Behind this lid lie the screws that hold a robot's lower arm to its shoulder axle, and the leads that run through the axle.
- It closes a round mouth, 104 mm across, in the side of a cast aluminium hub. The flat rim round the mouth is 128 mm across and may be drilled and tapped.
- A flat rubber ring, 1.2 mm thick and squeezed to 1 mm, seals between rim and lid.
- Cement dust and splashes must stay out, to IP54.
- It carries no load but an occasional knock, and swings with the arm.
- A fitter takes it off to reach the screws and the earth lead.
- Needed: 800 a year.

The rim is flat and nothing behind it needs depth, so a flat disc does the job. It is 128 mm across, flush with the rim, so nothing overhangs to catch a sleeve.

I cut it by laser from 2 mm S235, then tumble and paint it. A hard knock may dent it, but won't crack it.

Four M4 screws on a 115 mm circle hold it. That circle runs close to the middle of the 12 mm rim, so the 4.5 mm holes keep 3.25 mm of sealing face toward the mouth and 4.25 mm outside.

The screws are 81 mm apart, which is wide for a thin lid on a soft ring. Whether the seal holds midway between them is for the dust test to show.

The model, in FreeCAD:

```python
"""Low hub cover."""

import math

import FreeCAD as App
import Part
from FreeCAD import Vector

CLEARANCE = {3: 3.4, 4: 4.5, 5: 5.5, 6: 6.6, 8: 9, 10: 11, 16: 18}


def polar(radius, angle, centre=(0, 0)):
    return centre[0] + radius * math.cos(math.radians(angle)), centre[1] + radius * math.sin(math.radians(angle))


def ring(radius, angles, centre=(0, 0)):
    return [polar(radius, angle, centre) for angle in angles]


DIAGONALS = (45, 135, 225, 315)
LOW_HUB_RADIUS = 70
LOW_CAP_SCREWS = ring(57.5, DIAGONALS)
HUB_COVER_THICK = 2

cover = Part.makeCylinder(LOW_HUB_RADIUS - 6, HUB_COVER_THICK)
holes = [
    Part.makeCylinder(CLEARANCE[4] / 2, HUB_COVER_THICK + 2, Vector(x, y, -1))
    for x, y in LOW_CAP_SCREWS
]

result = cover.cut(holes)
Part.show(result)
```
